Two of these run lengthwise under a robot's plastic deck and carry its load to pillars; 100 are needed a year. Measured from the middle of its length, each meets a pillar beneath at ±258 mm, and M5 screws or studs pass up through it into the deck at ±100, ±258 and ±330 mm, each inside a 12 mm metal sleeve that takes the clamping force. In the worst case the whole 200 N payload stands on one of them, anywhere between its pillars, and a 3 g bump makes it 600 N; the sun makes the deck grow up to 1.0 mm more than metal at the outermost screws, while those at ±100 mm also locate a belt drive and must not shift.

The part is a straight beam with holes, so I saw it from stock 20 mm square tube of aluminium 6063-T6 with a 2 mm wall, 690 mm long, and drill it in a jig.

Midway between pillars 516 mm apart, 200 N bends it by about 1 mm. The stress is highest with the load over a hole at ±100: in the bump, 600 N x 158 x 358 / 516 = 66 N m over 430 mm³ gives 153 MPa, of about 170 that this alloy bears.

The lower wall's holes let the sleeves in, while the upper wall's are smaller, so each sleeve presses that wall against the deck and the tube isn't crushed. At ±100 the holes are close, 5.5 mm above and 12.5 below. At ±258 and ±330 they are 2 mm wider, which gives the screws 1 mm more play each way for the deck's growth.

The model, in FreeCAD:

```python
"""Deck beam."""

import FreeCAD as App
import Part
from FreeCAD import Vector

BEAM_S = 20
BEAM_WALL = 2
BEAM_L = 690
BEAM_SCREW_X = 330
PLATE_SCREW_X = 100
SLEEVE_D = 12
BEAM_FLOAT = 1  # play of the outer screws: in 45 K the deck grows 1.0 more than the beams there
PILLAR_X = 258
CLEAR = {2: 2.4, 3: 3.4, 4: 4.5, 5: 5.5, 6: 6.6, 8: 9}
BEAM_HOLES = [(side * x, CLEAR[5] + 2 * play, SLEEVE_D + 0.5 + 2 * play)  # place, upper and lower hole
              for x, play in ((PLATE_SCREW_X, 0), (PILLAR_X, BEAM_FLOAT), (BEAM_SCREW_X, BEAM_FLOAT)) for side in (1, -1)]

inner = BEAM_S - 2 * BEAM_WALL
beam = Part.makeBox(BEAM_L, BEAM_S, BEAM_S, Vector(-BEAM_L / 2, -BEAM_S / 2, -BEAM_S / 2))
beam = beam.cut(Part.makeBox(BEAM_L, inner, inner, Vector(-BEAM_L / 2, -inner / 2, -inner / 2)))
for x, upper, lower in BEAM_HOLES:
    beam = beam.cut(Part.makeCylinder(upper / 2, BEAM_S, Vector(x, 0, 0)))
    beam = beam.cut(Part.makeCylinder(lower / 2, BEAM_S, Vector(x, 0, -BEAM_S)))

result = beam
Part.show(result)
```
